- Job: lead the flux of a mains transformer through its coil and back round both sides to a closing bar.
- Datum: middle of the coil, y along its axis, z up.
- Coil former: passage 25.8 × 17.9 mm at its narrowest; outside 47.6 mm wide (x) and 35.4 mm long (y).
- Closing bar: 76.2 × 12.7 × 17.5 mm, its flat joint face at y = −19.05.
- Supports touch the underside at z = −8.75, x = ±21.6, out to y = 29.
- A cover rests on top at z = 8.75, from y = 19.1 to 23.1.
- Excitation: 1,736 turns at 230 V, 50 Hz, continuous; flux density 1.5 T at most.
- Cabinet air to 50 °C, some damp.
- 2,000 a year.

The passage and the flux limit settle the tongue at 25.4 × 17.5 mm, with 0.2 mm of play a side. Flux density is 230 / (4.44 × 50 × 1736 × 0.0254 × 0.0175) = 1.34 T, or about 1.38 T once the coating between sheets is taken off.

A solid block would heat from eddy currents, so I stack 35 stamped sheets of 0.5 mm M400-50A, all to one outline. Each outer leg carries half the tongue's flux and is half as wide, 12.7 mm; the back is the same.

The windows are 12.7 × 38.1 mm. They clear the coil former by 1.6 mm at the sides and about 1.3 mm at each end. Two sheets blanked tip to tip leave slugs of 12.7 × 76.2 mm, exactly the closing bar's outline, so the windows aren't scrap. Two 5.5 mm holes sit in the back corners.

The model, in OpenSCAD:

```openscad
// E stack.

$fn = 96;

leg = 12.7;
stack = 17.5;
core_hole = 5.5;
core_holes = [for (i = [-1, 1]) [i * 2.5 * leg, 2 * leg]];
eps = 0.01;

module e_profile() {
    difference() {
        translate([0, leg / 2])
            square([6 * leg, 4 * leg], center = true);

        // winding windows, open at the ends of the legs
        for (x = [-1.5 * leg, 1.5 * leg])
            translate([x - leg / 2, -1.5 * leg - eps])
                square([leg, 3 * leg + eps]);

        for (p = core_holes)
            translate(p)
                circle(d = core_hole);
    }
}

linear_extrude(height = stack, center = true)
    e_profile();
```
